- Leads the heat of a lamp's LED board into its cast aluminium housing.
- Datum: the lamp's axis.
- Board: FR4, 222 mm across, 1.6 mm thick. It lies on this part with a 0.5 mm thermal pad between them. One LED is in the middle and five are on a 72 mm radius; the board takes 8.4 W in all.
- Housing: five posts with flat tops about 14 mm across, each with an M4 thread, on a 100 mm radius at 54°, 126°, 198°, 270° and 342°. The board's screws pass through to them.
- The board's plug points backward at (98, 0) and needs 12 × 16 mm.
- Free diameter inside the housing: 290 mm.
- Closed lamp, no fan.
- One per lamp, 400 lamps a year.

FR4 hardly conducts, and the posts touch the board only near its edge, so the heat needs a metal path from the LEDs outward.

A flat disc of 5052-H32, laser-cut and deburred, gives that path. It is as large as the board, 222 mm, so the whole pad is backed and no LED hangs over an edge.

At 4 mm thick, the middle LED's share of 1.4 W costs 1.4 × ln(100/10) / (2π × 138 × 0.004) ≈ 1 K on its way out to the posts. The narrowing at each post adds about as much. Thicker sheet would gain little.

Five 4.5 mm holes let the board's own screws clamp the stack to the posts, so no extra fasteners are needed. A window of 14 × 18 mm with rounded corners clears the plug and leaves more than 5 mm of rim.

The part in build123d (millimetres):

```python
"""Heat spreader."""

import math
from types import SimpleNamespace as Sizes
from build123d import *

CLEAR = {3: 3.4, 4: 4.5, 5: 5.5, 6: 6.6, 8: 9, 10: 11, 12: 13.5, 20: 22}
LAMP_TERMINAL = (98, 0)
LAMP = Sizes(plate=158, plate_t=14, skirt=(148, 24), pilot=5, back=150, shoulder=48, d=325, rim=122, wall=5, lip=292, pcd=308, posts=212, board=222, board_z=112, spreader=4, pad=0.5, dome=280, dome_h=124, dome_t=2.2, mask_t=1.5, lens=46, led_r=72, leds=5, screws=104)


def sin(a):
    return math.sin(math.radians(a))


def cos(a):
    return math.cos(math.radians(a))


def on_circle(pcd, count, start=0):
    return [(pcd / 2 * cos(start + 360 * k / count), pcd / 2 * sin(start + 360 * k / count)) for k in range(count)]


LAMP_POSTS = on_circle(LAMP.posts - 12, 5, 126)


def spreader_outline():
    """As large as the board, with a window for its plug."""
    with BuildSketch() as sketch:
        Circle(LAMP.board / 2)
        with Locations(*LAMP_POSTS):
            Circle(CLEAR[4] / 2, mode=Mode.SUBTRACT)
        with Locations(LAMP_TERMINAL):
            RectangleRounded(14, 18, 3, mode=Mode.SUBTRACT)
    return sketch.sketch


with BuildPart() as spreader:
    extrude(spreader_outline(), amount=LAMP.spreader)

result = spreader.part
```
